Six identical posts hold pairs of deck plates apart in a drone's body, and also take the screws of its canopy and tail cover.

- The decks' facing surfaces are 41 mm apart, and each deck is 2 mm thick.
- An M3 x 8 screw comes through one deck. From the other end comes an M3 x 12, through 5 mm of deck and cover.
- Each screw is tightened to about 1,000 N; the covers' are undone often.
- Wiring runs close by, so keep the post under 10 mm across.
- Light, and safe from corrosion in damp air.
- 900 a year.

The length is the deck gap, 41 mm, and both end faces must be square to the axis, so the post is turned from 6061-T6 bar and tapped at each end.

The longest screw reaches 12 − 5 = 7 mm into the post. A 9 mm thread takes it without bottoming, and 1.5 mm of drilled run-out lets the tap finish. That leaves 20 mm of solid bar in the middle.

At 6 mm diameter there is 1.5 mm of metal round an M3 thread. The ring has 21 mm², so 1,000 N of clamping gives 47 MPa, far below what 6061-T6 stands. A plain round needs no flats and no particular way up. Steel would survive more canopy removals but weigh nearly three times as much; 7 mm of engagement in aluminium is over twice the screw's diameter, which is enough.

The model, in CadQuery:

```python
"""Post."""

import cadquery as cq

PITCH = {2: 0.4, 2.5: 0.45, 3: 0.5, 4: 0.7, 5: 0.8}
CORE = {2: 1.6, 2.5: 2.05, 3: 2.5, 4: 3.3, 5: 4.2}
RUN_OUT = 3  # pitches of drilled hole under a blind thread
POST_LENGTH = 41
POST_D = 6
POST_THREAD = 9


def tapped(body, face, size, depth):
    """Blind threads, with the drilled run-out under them."""
    drilled = depth + RUN_OUT * PITCH[size]
    return body.faces(face).workplane().cboreHole(CORE[size], size, depth, drilled)


d = POST_D
length = POST_LENGTH
size = 3
depth = POST_THREAD

post = cq.Workplane("XY").circle(d / 2).extrude(length)
post = tapped(post, ">Z", size, depth)
post = tapped(post, "<Z", size, depth)

result = post
```
